Design the hollow shaft of a small robot-joint motor. Positions run from its front end, where it drives the gear.
- Gear input: a part with a 25.02 mm bore, 5.9 mm long, slips over the front end and is held by four M2 screws on 20.5 mm, 4 mm deep.
- Front bearing, 25 mm bore: 6 to 13 mm. Its inner ring is 28.8 mm outside.
- Rotor, 25 mm bore, 13 mm long: from 18.5 mm.
- Rear bearing, 17 mm bore, inner ring 19.9 mm outside: 34.5 to 39.5 mm.
- Brake hub, 16.5 mm bore with a flat 7.62 mm from the axis: 42 to 48.5 mm.
- Encoder ring, 16.5 mm bore: from 52 mm. A set screw holds it, and its lip rests on the shaft's end at 55.5 mm.
- A 12 mm tube passes through, with a 12 × 16 × 3 mm lip seal at the front.
- Peak torque 0.78 N m, 3,000 rpm. 3,000 a year.

Bearings, rotor, brake and encoder all have to run true on one axis, so the shaft is turned in one piece from C45. Only the two bearing seats are ground, to 25.01 and 17.01 mm, for a press fit in the inner rings. It is blackened.

The largest diameter is a 28 mm collar between front bearing and rotor, and the shaft steps down from it both ways. The front bearing goes on from the front; rotor, rear bearing, brake and encoder go on from the rear. The collar stays below the inner ring's 28.8 mm, and so does the 19.5 mm step before the rear bearing's 19.9 mm. The rotor is bonded on a 24.94 mm seat.

The 13 mm bore clears the tube by 0.5 mm all round, and opens to 16 mm for the seal. One flat along the tail drives the brake and takes the encoder's set screw. It leaves 1.1 mm of wall, where even the motor's full 0.78 N m would give a shear stress of only about 2 MPa.

The model, in build123d:

```python
"""Small motor shaft. Its front end lies at z = 38.5, and its tail points to +z."""

import math
from types import SimpleNamespace
from build123d import *

FLIP = Rot(180, 0, 0)
SLIP, PILOT, BOND = 0.04, 0.08, 0.06    # play on diameter: close fits, the wide pilots of screwed faces, bonded seats
JOURNAL = 0.01
LEAD = 0.5                              # lead-in chamfer
DRILL_POINT = 140
PITCH = {2: 0.4, 2.5: 0.45, 3: 0.5, 4: 0.7, 5: 0.8, 6: 1, 12: 1, 20: 1.5}
TAP_DRILL = {size: round(size - pitch, 2) for size, pitch in PITCH.items()}
GEAR_Z = 3
BULKHEAD = 8
SPOT_DEPTH = 1
CARRIER_SPIGOT = 4
CARRIER_FLANGE = 8
CARRIER_WALL = 5
CAM_CIRCLE = 20.5
CAM_SCREWS = 4
CAM_ENGAGE = 4
FRONT_BEARING, REAR_BEARING, TUBE_BEARING = (25, 37, 7, 28.8), (17, 26, 5, 19.9), (12, 18, 4, 13.8)     # 6805, 6803, 6701: bore, outside, width, inner ring
FRONT_LIP = 1.4
REAR_LIP = 1
CLIP, END_PLAY = (33.5, 38.5, 1.5), 0.1   # retaining ring of the front bearing: bore, groove, thickness; what it leaves the bearing
SHAFT_BORE = 13
SHAFT_COLLAR = 28
SHAFT_STEP = 19.5
SHAFT_TAIL = 16.5
SHAFT_FLAT = 7.6
TUBE_SEAL = (16, 3)
WINDING, WINDING_GAP, PLATE_T, PLATE_SPIGOT, SPRING_H = 3.5, 0.5, 4, 2, 1
ENCODER_T = 4
ENCODER_GAP = 0.5
ENCODER_LIP = 0.5
CLAMP_H = 6
BRIDGE_T = 2
BRIDGE_LIP = (16.5, 1)
BOARD_POST = 9
BOARD_T = 1.6
SPIGOT_RIM = 11.5


def joint_sizes(**sizes):
    """One size of joint. Heights run from the face of the link that it drives (z = 0) toward its cap; the branch points to +x."""
    j = SimpleNamespace(**sizes)
    j.top = j.length + j.cap
    j.link_circle, j.link_angle = j.flange_d - 7, 180 / j.link_screws
    j.land_d = j.flange_d - PILOT
    j.gear_circle = j.gear_d - 6
    j.cup_z = GEAR_Z + j.race_w
    j.web_z = j.cup_z + j.cup_length
    j.carrier_nose = j.web_z + 0.5
    j.carrier_z = j.carrier_nose + CARRIER_SPIGOT
    j.bulkhead_z = j.carrier_z + CARRIER_FLANGE
    j.spot_z = j.bulkhead_z + BULKHEAD - SPOT_DEPTH
    j.carrier_d = j.stator_d + 2 * CARRIER_WALL
    j.carrier_circle = j.carrier_d + 6
    j.front_z = j.carrier_z + CLIP[2]
    j.lip_z = j.front_z + FRONT_BEARING[2] + END_PLAY
    j.bay_z = j.lip_z + FRONT_LIP
    j.stack_z = j.bay_z + WINDING_GAP + WINDING
    j.plate_z = j.stack_z + j.stack + WINDING + WINDING_GAP + PLATE_SPIGOT
    j.plate_circle = j.stator_d + CARRIER_WALL
    j.brake_z = j.plate_z + PLATE_T
    j.rear_z = j.brake_z - REAR_LIP - SPRING_H - REAR_BEARING[2]
    j.motor_ring_z = j.brake_z + j.brake + 0.5
    j.shaft_end = j.motor_ring_z + ENCODER_T - ENCODER_LIP
    j.bridge_z = j.motor_ring_z + ENCODER_T + ENCODER_GAP
    j.post = j.bridge_z - j.brake_z
    j.sensor_z = j.bridge_z + BRIDGE_T
    j.output_ring_z = j.bridge_z + BRIDGE_LIP[1] + TUBE_BEARING[2] + ENCODER_LIP
    j.tube_end = j.output_ring_z + CLAMP_H + 1
    j.board_z = j.sensor_z + BOARD_T + BOARD_POST
    j.spigot_r = j.branch_d / 2 - SPIGOT_RIM
    j.lug_d = j.cap_screw + 5
    j.window = j.root_circle - 11
    j.branch_face = Plane((j.branch, 0, j.branch_z), x_dir=(0, 0, 1), z_dir=(1, 0, 0))
    return j


SMALL = joint_sizes(
    name="Small", d=80, length=99, branch_d=79, branch=49.5, branch_z=52.5,
    cap=19, cap_flat=65, cap_circle=72, cap_angle=15, cap_screw=2.5, cap_screw_l=16, cap_sink_d=5.2,
    # size 14 gear, 50 mm motor
    bore=73, tube_wall=3.5, flange_d=74, link_screws=6, root_screw=3, root_circle=56,
    gear_d=55, gear_step=43, gear_recess=43, gear_head_z=10, gear_screw_l=40, roller_pitch=35, roller=3.5, race_w=12,
    cup_d=35.5, cup_length=23.5, cup_boss=24, spline_w=6,
    output_screw=4, output_screws=6, output_circle=23, output_engage=7, pin_circle=23, lobe_angle=30, scallop=16, clock_angle=160,
    stator_d=50, stator_bore=31, stack=13, brake=10, ratio=100, rated=11, peak=28)


def sin(degrees):
    return math.sin(math.radians(degrees))


def cos(degrees):
    return math.cos(math.radians(degrees))


def tan(degrees):
    return math.tan(math.radians(degrees))


def circle_of(diameter, count, start=0):
    """The (x, y) of a bolt circle."""
    return [(diameter / 2 * cos(start + 360 * k / count), diameter / 2 * sin(start + 360 * k / count)) for k in range(count)]


class Round(float):
    """In a profile, a corner that is rounded to this radius; a plain number chamfers it."""


def outline(profile):
    """A closed profile of (r, z[, corner]) as (r, z, radius of the arc that ends there: + turns left, 0 is a line)."""
    points = []
    for before, corner, after in zip(profile[-1:] + profile[:-1], profile, profile[1:] + profile[:1]):
        if len(corner) == 2:
            points.append((*corner, 0))
            continue
        at, size = Vector(corner[:2]), corner[2]
        back, on = (Vector(before[:2]) - at).normalized(), (Vector(after[:2]) - at).normalized()
        rounded = isinstance(size, Round)
        leg = size / tan(back.get_angle(on) / 2) if rounded else size
        start, end = at + back * leg, at + on * leg
        points += [(start.X, start.Y, 0), (end.X, end.Y, math.copysign(size, on.cross(back).Z) if rounded else 0)]
    return points


def section(profile):
    """The half section of a piece that is turned about Z."""
    points = outline(profile)
    with BuildSketch(Plane.XZ) as half:
        with BuildLine():
            for start, end in zip(points[-1:] + points[:-1], points):
                if end[2]:
                    RadiusArc(start[:2], end[:2], -end[2])
                else:
                    Line(start[:2], end[:2])
        make_face()
    return half.sketch


class Turned(BasePartObject):
    """A profile revolved about the Z of each current location."""

    def __init__(self, profile, mode=Mode.ADD):
        with BuildPart(mode=Mode.PRIVATE) as body:
            revolve(section(profile), Axis.Z)
        super().__init__(body.part, mode=mode)


def point_length(d):
    return d / 2 / tan(DRILL_POINT / 2)


def tap_depth(size, engage):
    return round(engage + 1.6 * PITCH[size], 1)


def tap_drill_depth(size, engage):
    return round(tap_depth(size, engage) + 2 * PITCH[size], 1)


def tapped_hole(size, engage, above=0):
    """A blind thread for a screw that reaches so far in."""
    core, thread, drilled = TAP_DRILL[size], tap_depth(size, engage), tap_drill_depth(size, engage)
    Turned([(0, above), (0, -drilled - point_length(core)), (core / 2, -drilled), (core / 2, -thread), (size / 2, -thread), (size / 2, above)], Mode.SUBTRACT)


def shaft_profile(j, stock=0):
    """With so much stock on the two journals, for grinding."""
    front, rear = (FRONT_BEARING[0] + JOURNAL) / 2 + stock, (REAR_BEARING[0] + JOURNAL) / 2 + stock
    rotor, tail, seal = (FRONT_BEARING[0] - BOND) / 2, (SHAFT_TAIL - SLIP) / 2, TUBE_SEAL[0] / 2
    collar_z, rotor_end, bearing_end = j.front_z + FRONT_BEARING[2], j.stack_z + j.stack + 1, j.rear_z + REAR_BEARING[2]
    return [(seal, j.web_z, 0.3), (front, j.web_z, LEAD), (front, collar_z), (SHAFT_COLLAR / 2, collar_z, 0.3), (SHAFT_COLLAR / 2, j.stack_z, 0.3),
            (rotor, j.stack_z), (rotor, rotor_end, LEAD), (SHAFT_STEP / 2, rotor_end), (SHAFT_STEP / 2, j.rear_z), (rear, j.rear_z),
            (rear, bearing_end), (tail, bearing_end + 1), (tail, j.shaft_end, 0.3), (SHAFT_BORE / 2, j.shaft_end, 0.3),
            (SHAFT_BORE / 2, j.web_z + TUBE_SEAL[1]), (seal, j.web_z + TUBE_SEAL[1])]


j = SMALL

with BuildPart() as body:
    revolve(section(shaft_profile(j)), Axis.Z)
    with Locations(*(Pos(x, y, j.web_z) * FLIP for x, y in circle_of(CAM_CIRCLE, CAM_SCREWS))):
        tapped_hole(2, CAM_ENGAGE)
    # the flat drives the brake's hub and takes the encoder ring's set screw
    with Locations((SHAFT_FLAT, 0, j.brake_z)):
        Box(5, SHAFT_TAIL, 30, align=(Align.MIN, Align.CENTER, Align.MIN), mode=Mode.SUBTRACT)

result = body.part
```
